Closes the opening in a wing's lower skin through which an elevator servo is changed.

Datum: the servo's shaft axis, which runs along the wing; x forward, y outboard from the servo's mounting rib, z up; mm.
- Opening in the 1.2 mm skin: x -20 to 40, y -72 to 24, corner radius 8.
- The outside must continue the wing's lower surface, which lies about 20 below the shaft at the opening's middle.
- Servo case: x -10 to 30, y -32.5 to 5.5, its lower side at z = -10. It may be used as a support.
- Servo arm: 3 thick at y 9.5 to 12.5, 28 long, hanging down through the cover and swinging 20° each way.
- Pushrod: screwed to the inboard side of the arm's end, 28 from the shaft, and running aft below the skin. Its end and the screw's head take up y 1.5 to 9.5.
- Air load about 7 N.
- Removed by hand without marking the skin; rain and sun.
- 40 a year.

The wing's surface curves both ways here, so I print the cover in PA12 with that surface as its outer face, then paint it. At 1.2 mm it matches the skin and lies flush. It is 0.3 mm smaller than the opening on every side, which leaves room for paint.

With 7 N on it, it needs no screws. Two feet, each 4 mm wide and 18 mm long, stand 24 mm apart and rest on the servo's side. Foam tape on them, for which they are dressed back, steadies the cover and peels off again. On the feet's 144 mm² the 7 N would pull with 0.05 MPa, too much for such tape through a long flight. So tape over the whole seam, 20 mm wide and cut clear of the slot, carries the load on nearly twenty times the area, and must be on for every flight. It also keeps out most of the rain.

The arm passes a slot of 34 x 7 mm. At 20° the arm reaches about 12 mm to either side where it crosses the skin, so 5 mm stays free at each end. The slot is open to spray, which the servo has to withstand. The pushrod's end does not pass the slot, so its screw is taken out of the arm with a 2 mm hex key before the cover is pulled off by hand.

The model, in CadQuery:

```python
"""Left elevator cover. Lies flush in the skin, with two feet on the servo's side and a slot for its arm.

Drawn in the wing's frame: the brief's datum lies there at x 2494.8, y 466.6, z 2.2, turned 20.5 degrees clockwise as seen from above.
"""

import math
import cadquery as cq

SKIN_WALL = 1.2
SEAM = 0.6  # gap at hatches, wing roots and saddles
EDGE = 0.7  # half the thickness of a trailing edge
LAND = 0.15  # half the width of the straight land where two half shells meet

BOOM_Y = 1040
SWEEP = 20.5  # of spar, hinge line and trailing edge, forward
EDGE_X = 2580  # the trailing edge at the boom
FLAP_START = 478  # along the spar
# y, leading edge, trailing edge, height above and depth below the chord plane
ROWS = (
    (100, 2674, 1800, 112, 49), (170, 2651, 1895, 92, 40), (245, 2636, 2020, 68, 32), (320, 2628, 2165, 50, 24), (400, 2641, 2290, 36, 21), (480, 2660, 2371, 29, 19),
    (1660, 2992, 2812, 18, 12.5), (1700, 2985, 2827, 15, 10), (1735, 2952, 2839, 10, 6.5), (1758, 2902, 2847, 4.5, 3), (1768, 2865, 2851, 1, 0.9))
SPAR_AHEAD = 175  # from the trailing edge
PLATE = 3
FLAP_CHORD = 55
HINGE_Z = 2.2
ROD = 66
SERVO = (40, 20, 38)
SERVO_SHAFT = 10
ARM_OUT = 9.5
SERVO_WINDOW = (60, 96, 24)  # through which a servo and its arm are changed: chord, span, its middle from the rib


def blend(rows, at):
    """The row at `at`, on curves through the rows that never overshoot. Between two rows that lie far apart the curves are straight."""
    steps = [b[0] - a[0] for a, b in zip(rows, rows[1:])]
    k = min(max(sum(r[0] <= at for r in rows) - 1, 0), len(steps) - 1)

    def rate(i, c):
        return (rows[i + 1][c] - rows[i][c]) / steps[i]

    def slope(i, c):
        if i in (0, len(steps)):
            return rate(min(i, len(steps) - 1), c)
        p, q, g, h = rate(i - 1, c), rate(i, c), steps[i - 1], steps[i]
        if max(g / h, h / g) > 8:
            return p if g > h else q
        return 3 * (g + h) / ((2 * h + g) / p + (h + 2 * g) / q) if p * q > 0 else 0

    t, h = (at - rows[k][0]) / steps[k], steps[k]
    return [(1 + 2 * t) * (1 - t) ** 2 * rows[k][c] + t * t * (3 - 2 * t) * rows[k + 1][c] + t * (1 - t) * h * ((1 - t) * slope(k, c) - t * slope(k + 1, c)) for c in range(1, len(rows[0]))]


def spaced(a, b, count):
    return [a + (b - a) * k / count for k in range(count + 1)]


def sunk(surface, s, u, wall):
    """The point (s, u) of a surface, moved in by the wall along its normal."""
    if not wall:
        return surface(s, u)
    e = 1e-4
    return surface(s, u) - (surface(s, u + e) - surface(s, u - e)).cross(surface(s + e, u) - surface(s - e, u)).normalized() * wall


def thickness(c):
    """Four-digit aerofoil: the share of the greatest height at the share c of the chord."""
    return 10 * (0.2969 * math.sqrt(c) - 0.126 * c - 0.3516 * c ** 2 + 0.2843 * c ** 3 - 0.1036 * c ** 4)


def foil_section(rows, y, wall, flat):
    """The aerofoil at y, or the room inside it."""
    sides = []
    for way in (1, -1):
        def surface(s, u):
            lead, trail, *heights = blend(rows, way * s)
            return cq.Vector(lead + (trail - lead) * u * u, way * s, way * (heights[way < 0] * thickness(u * u) + EDGE * u * u))

        def clear(u):
            return way * sunk(surface, way * y, u, -wall).z > LAND

        span = []
        for end in (0.001, 1):
            inside, outside = 0.55, end
            for _ in range(20):
                u = (inside + outside) / 2
                inside, outside = (u, outside) if clear(u) else (inside, u)
            span.append(inside)
        sides.append([sunk(surface, way * y, u, -wall) for u in spaced(*span, 18)])
    if flat:
        level = sum(p.y for side in sides for p in side) / sum(map(len, sides))
        sides = [[cq.Vector(p.x, level, p.z) for p in side] for side in sides]
    upper, lower = sides
    return cq.Wire.assembleEdges([
        cq.Edge.makeSpline(upper, parameters=list(range(19))),
        cq.Edge.makeLine(upper[-1], lower[-1]),
        cq.Edge.makeSpline(lower[::-1], parameters=list(range(19))),
        cq.Edge.makeLine(lower[0], upper[0]),
    ])


def wing_body(wall=0):
    """Root fairing and panel up to the tip as one body, or the room inside it, in the wing's own frame: the chord plane is z = 0."""
    root, inner, outer = (ROWS[k][0] for k in (0, 5, 6))
    runs = [spaced(root + wall, inner, 24), spaced(inner, outer, 16)]
    ends = (runs[0][0], runs[-1][-1])
    wires = {y: foil_section(ROWS, y, wall, y in ends) for run in runs for y in run}
    faces = [cq.Face.makeFromWires(wires[y]) for y in ends]
    for run in runs:
        loft = cq.Solid.makeLoft([wires[y] for y in run])
        faces += [f for f in loft.Faces() if f.geomType() != "PLANE"]
    return cq.Workplane(obj=cq.Solid.makeSolid(cq.Shell.makeShell(faces)).fix())


# y runs along the hinge from the servo rib
spar_x = EDGE_X + SPAR_AHEAD / math.cos(math.radians(SWEEP)) - BOOM_Y * math.tan(math.radians(SWEEP))
place = (
    cq.Location(cq.Vector(spar_x, 0, 0), cq.Vector(0, 0, 1), -SWEEP)
    * cq.Location(cq.Vector(FLAP_CHORD - SPAR_AHEAD, FLAP_START, HINGE_Z - SERVO[1] / 2 - 0.1))
)
plane = cq.Plane(place)
middle = ROD + SERVO[0] / 2 - SERVO_SHAFT
chord, span, inboard = SERVO_WINDOW

arm_slot = cq.Workplane(plane).center(ROD, ARM_OUT + PLATE / 2).slot2D(34, 7).extrude(-60)
plug = (
    cq.Workplane(plane)
    .center(middle, -inboard)
    .rect(chord - SEAM, span - SEAM)
    .extrude(-60)
    .edges("|Z")
    .fillet(8 - SEAM / 2)
    .cut(arm_slot)
)
feet = (
    cq.Workplane(plane)
    .workplane(offset=1)
    .pushPoints([(middle + x, -21) for x in (-12, 12)])
    .rect(4, 18)
    .extrude(-61)
)
hollow = wing_body(SKIN_WALL).cut(feet)

result = plug.intersect(wing_body()).cut(hollow)
```
